- Passes a child's fingertip push through the belly of a toy quadcopter to a small switch inside.
- Datum: the inner face of the belly cover, on the button's axis, z up into the toy.
- Cover: 0.8 mm thick, with a 3.75 mm hole. Inside it, a guide of 4.75 mm bore is 2.2 mm high.
- Switch: plunger 3 x 1.4 mm, its face at z = 8.7 mm, travel 0.25 mm. Stacked tolerances must never hold it pressed.
- Outside, stay above z = -5.4 mm, level with the battery's underside, so that landings don't press it.
- It must not fall out through the hole in the cover.
- 200,000 a year.

This is a small round shape, injection moulded in ABS, which is stiff enough to pass on a short stroke.

The 3.5 mm cap goes through the hole from inside. Its 4.5 mm collar can't follow, so the button stays in the toy and rests on the cover. The collar runs in the guide with 0.125 mm a side. It is 3.4 mm high, taller than the guide, so the edge gate at its top leaves its mark where nothing rubs.

A 2 mm stem reaches up and stops 0.4 mm short of the plunger. That idle stroke absorbs the tolerances of cover, board and switch. The full stroke is 0.65 mm. The cap ends 5.2 mm below the datum, just inside the battery's level, and its rim is rounded by 0.5 mm for the finger.

The model, in build123d:

```python
"""Power button, with z up from the cap's outer end, 5.2 mm below the cover's inner face.

BELLY_Z (that inner face), BOARD_Z and BUTTON_Z (the cap's end) are heights above the floor that the toy stands on.
"""

import functools
from build123d import *

BELLY_Z = 15
TRAY_FALL = ((78, 26.3), (90, 28))  # only the last figure counts here: the height of the underside of the switch's board
BOARD_Z = TRAY_FALL[1][1]
BUTTON_D = 3.5
BUTTON_COLLAR = 4.5
BUTTON_STEM = 2
BUTTON_Z = 9.8
BUTTON_FREE = 0.4  # of idle stroke, so that no sum of tolerances holds the switch on
COLLAR_H = 3.4  # its top, where the gate is, stands clear of the guide
SWITCH_H = 4.3


@functools.cache
def make_power_button():
    cap, collar, stem, tip = BUTTON_D / 2, BUTTON_COLLAR / 2, BUTTON_STEM / 2, BOARD_Z - SWITCH_H - BUTTON_FREE - BUTTON_Z
    seat = BELLY_Z - BUTTON_Z
    with BuildPart() as button:
        with BuildSketch(Plane.XZ) as half:
            Polygon((0, 0), (cap - 0.06, 0), (cap, seat), (collar, seat), (collar, seat + COLLAR_H), (stem + 0.1, seat + COLLAR_H), (stem, tip), (0, tip), align=None)
            fillet(half.vertices().sort_by_distance((cap, 0))[0], 0.5)
        revolve(axis=Axis.Z)
    return button.part


result = make_power_button()
```
